The clear door of the printer's warm filament bay is held shut by a quarter-turn key lock. We need the tongue that the lock swings behind the edge of the door opening.

Datum is the shoulder at the inner end of the lock's plug. From it a 6.5 mm square, 2.8 mm long and tapped M4, points into the bay. With the door shut, the inner face of the bay's skin lies 0.2 mm outward of the shoulder. The opening's lower edge is 30.5 mm below the lock's axis.

Seen from outside, the key turns the tongue clockwise, from level to straight down. The door's lip seal has to be squeezed by 1.5 mm and pushes back with 5 N; a hand pulling at the locked door adds up to 10 N. When unlocked, the tongue must pass out through the opening with the door. A heater guard stands 18 mm behind the shoulder. The bay is dry, at 40 to 50 °C. We build 60 machines a year, with one tongue each.

The tongue must catch the skin while the door still stands off on its seal, and then pull it in. So its leading side is a ramp, bent about 17° away from the skin. The ramp's edge lies 4 mm deeper than the flat, which covers the seal's 1.5 mm with room for a door that isn't pushed fully home.

It is laser-cut from 3 mm DC01 with one bend, then tumbled and zinc plated.

From the lock's axis it reaches 34.5 mm down, so it overlaps the skin by 4 mm. The ramp side reaches only 25 mm. Unlocked, that side points at the opening's edge and clears it by over 5 mm.

The 6.7 mm square hole slips over the plug. As the sheet is 0.2 mm thicker than the square is long, a screw head clamps the tongue and not the plug's end.

Beside the hole at least 14.3 mm of flat remains. Pull and seal together give 15 x 30.5 / (14.3 x 3²/6) = 21 MPa.

CAD program (build123d, mm):

```python
"""Lock tongue, as it stands when locked. The origin is the datum on the lock's axis; x points down and z out of the bay."""

from build123d import *

T = 1.5
T_BRACKET = 3
BAY_DOOR_Z = 504
BAY_WAY = (584, 315)
BAY_LOCK_Z = 377
X, Y, Z = Vector(1, 0, 0), Vector(0, 1, 0), Vector(0, 0, 1)
AXES = {"x": X, "y": Y, "z": Z}
CUT, O = Mode.SUBTRACT, [(0, 0)]


def raise_sketch(axis, sketch, span, mode=Mode.ADD):
    """Extrudes a sketch along an axis, between two levels."""
    plane = {"x": Plane.YZ.offset(min(span)), "y": Plane.XZ.offset(-min(span)), "z": Plane.XY.offset(min(span))}[axis]
    extrude(plane.location * sketch, amount=max(span) - min(span), dir=AXES[axis], mode=mode)


def pad(axis, size, r, places, span, mode=Mode.ADD):
    """Rectangles with round corners."""
    with BuildSketch(mode=Mode.PRIVATE) as outline:
        with Locations(*places):
            RectangleRounded(*size, r) if r else Rectangle(*size)
    raise_sketch(axis, outline.sketch, span, mode)


def fold(axis, corners, span, t=T, r=None):
    """Bent sheet. The corners run along one face, with the metal on their left; r is the inside radius, t if left out."""
    r = r or t
    near = [Vector(c) for c in corners]
    lefts = [Z.cross(b - a).normalized() for a, b in zip(near, near[1:])]
    mitres = [(a + b) / (1 + a.dot(b)) for a, b in zip(lefts, lefts[1:])]
    far = [p + way * t for p, way in zip(near, [lefts[0], *mitres, lefts[-1]])]
    with BuildSketch(mode=Mode.PRIVATE) as section:
        Polygon(*((p.X, p.Y) for p in near + far[::-1]), align=None)
        for p, q, a, b in zip(near[1:], far[1:], lefts, lefts[1:]):
            outer, inner = (p, q) if a.cross(b).Z > 0 else (q, p)
            fillet(section.vertices().sort_by_distance(inner)[0], r)
            fillet(section.vertices().sort_by_distance(outer)[0], r + t)
    raise_sketch(axis, section.sketch, span)


reach = BAY_LOCK_Z - (BAY_DOOR_Z - BAY_WAY[1] / 2) + 4
with BuildPart() as tongue:
    fold("x", [(-24, -T_BRACKET - 4), (-11, -T_BRACKET), (10, -T_BRACKET)], (-10, reach), T_BRACKET)  # its ramp draws the door in
    pad("z", (6.7, 6.7), 0.5, O, (-T_BRACKET, 0), CUT)

result = tongue.part
```
